Nine of these carry the signals of a robot tool changer, each up to 30 V and 1 A, from a spring probe on the tool to a circuit board inside. Measured down from the face that the probe meets, the pad passes a moulded plastic wall 2.8 mm thick, and reaches a 1.2 mm board whose top is at 7.1 mm and whose hole is 1.25 mm wide. Neighbouring pads stand 3.55 mm apart, and the tool may land 0.05 mm off. It must keep a low contact resistance over 50 dockings a day in oil mist, and must neither sink into the wall nor pull out of it; the yearly number is 18,000.

Oil mist and daily wiping rule out bare metal, so the pad is turned from C360 brass and gold plated over nickel.

The contact face is 2.4 mm across. That is a generous target for a probe 0.05 mm off, and still leaves 1.15 mm of insulation to the next pad.

The plastic is moulded round it. Two collars, each 0.8 mm thick, lie at the two faces of the wall, with a 1.6 mm waist between them. The plastic in the waist stops the pad from moving either way under the probe.

Below the wall a 1.6 mm shank goes on to a shoulder at 7.1 mm. The board rests on it, so all nine pads set its height while it is soldered. The 1 mm tail has room for solder in the 1.25 mm hole and stands 1 mm out beyond the board, with a 0.2 mm chamfer to help nine tails find their holes at once.

The model, in FreeCAD:

```python
"""Contact pad. z = 0 is the contact face. The plastic keys into its waist, and the board lies on the shoulder of its tail."""

import FreeCAD as App
import Part
from FreeCAD import Vector

BASE_H = 9.6
LID_H = 4.4
LID_T = 2
PAD_RIB_H = 0.8
PAD_D = 2.4
PAD_L, PAD_HEAD, PAD_WAIST_D, PAD_TAIL_D, PAD_TIP = 9.3, 0.8, 1.6, 1, 0.2
DSUB_Z = 6.3
BOARD_T = 1.2
BOARD_Z = DSUB_Z - BOARD_T / 2
PAD_SHANK_L = BASE_H + LID_H - BOARD_Z - BOARD_T
DOWN = Vector(0, 0, -1)


def rims(part, d, *heights):
    """The circular edges of diameter d at these heights."""
    return [e for e in part.Edges if isinstance(e.Curve, Part.Circle)
            if abs(2 * e.Curve.Radius - d) < 1e-3 and any(abs(e.Curve.Center.z - z) < 1e-3 for z in heights)]


tail = Part.makeCylinder(PAD_TAIL_D / 2, PAD_L, Vector(0, 0, 0), DOWN)
tail = tail.makeChamfer(PAD_TIP, rims(tail, PAD_TAIL_D, -PAD_L))
waist = Part.makeCylinder(PAD_WAIST_D / 2, PAD_SHANK_L, Vector(0, 0, 0), DOWN)
heads = [Part.makeCylinder(PAD_D / 2, PAD_HEAD, Vector(0, 0, z), DOWN)
         for z in (0, PAD_HEAD - LID_T - PAD_RIB_H)]

result = tail.multiFuse([waist] + heads).removeSplitter()
Part.show(result)
```
